A 15.6 kg electric pump is bolted down by two feet under its front half, and the motor overhangs. This part props the motor's frame off the floor.

- Height: the frame's seats lie 43 mm above the floor, all in one plane.
- Seats: two 8 mm bosses with M4 threads 8.5 mm deep, 7 mm either side of the centreline. Two rails, 3 mm wide and centred 10 mm either side, run from the line of the screws to 19 mm behind it.
- Assembly: the screws are driven from straight below with a hand screwdriver.
- Load: if the pump is set down on its rear end first, the prop takes the whole weight, 15.6 × 9.81 = 153 N.
- Room: 25 mm behind the line of the screws; beyond that a spanner needs space.
- Surroundings: a wet floor below and a warm motor above, for years.
- Volume: 20,000 a year.

Strength is easy here. Just above the sole, 153 N on 145 mm² gives 1.1 MPa. Landing on the sole's rear edge adds 153 N × 9.4 mm / 310 mm³ = 4.6 MPa of bending. What matters more is keeping the height for years under a warm motor, and glass-filled polyamide creeps little at such stresses. It also cannot rust on a wet floor.

The prop is a block 28 mm wide, hollowed from front and rear. That leaves three upright walls of 2.4 mm joined by a 1.6 mm cross web.

The top is 4 mm thick because the bosses and rails press on it between the walls. It reaches 20 mm behind the screws and so covers the rails.

The front slopes back to a sole 4.8 mm behind the screws' axes, which leaves the screwdriver a straight way up.

The mould opens fore and aft. The screw slots are therefore open at the front, where round holes would need a slide.

The model, in CadQuery:

```python
"""Rear leg. z = 0 is the floor; x runs rearward from a point 9 mm behind the line of the screws.

PROP_X and PROP_SCREW_X are the distances of that point and of the screws behind the pump's inlet face.
"""

import cadquery as cq

PROP_X, PROP_H, PROP_W = 234, 43, 28
PROP_TOP, PROP_SCREW_X, PROP_SCREW_Y = 4, 225, 7

wall, web = 2.4, 1.6
prop = (
    cq.Workplane("YZ", origin=(0, 0, PROP_H / 2))
    .rect(PROP_W, PROP_H)
    .extrude(15, both=True, taper=0.6)
)
profile = (
    cq.Workplane("XZ")
    .polyline([(-4, -1), (12, -1), (11, PROP_H + 1), (-13.5, PROP_H + 1), (-13.5, PROP_H - 3)])
    .close()
    .extrude(PROP_W, both=True)
)
prop = prop.intersect(profile)

pocket = (
    cq.Sketch()
    .rect((PROP_W - 3 * wall) / 2, PROP_H - wall - PROP_TOP)
    .vertices()
    .fillet(1)
)
for way in (-1, 1):  # two pockets on each side of a web
    for side in (-1, 1):
        prop = prop.cut(
            cq.Workplane(
                "YZ",
                origin=(way * web / 2, side * (PROP_W - wall) / 4, (PROP_H + wall - PROP_TOP) / 2),
            )
            .placeSketch(pocket)
            .extrude(way * 15, taper=-1)
        )
    prop = prop.edges().filter(lambda e: abs(e.Center().x - way * web / 2) < 1e-3).fillet(0.6)

for s in (-1, 1):  # open slots for two screws
    prop = prop.cut(
        cq.Workplane("XY", origin=(PROP_SCREW_X - PROP_X, s * PROP_SCREW_Y, PROP_H))
        .moveTo(0, -2.2)
        .threePointArc((2.2, 0), (0, 2.2))
        .lineTo(-8, 2.4)
        .lineTo(-8, -2.4)
        .close()
        .extrude(-PROP_TOP)
    )

result = prop
```
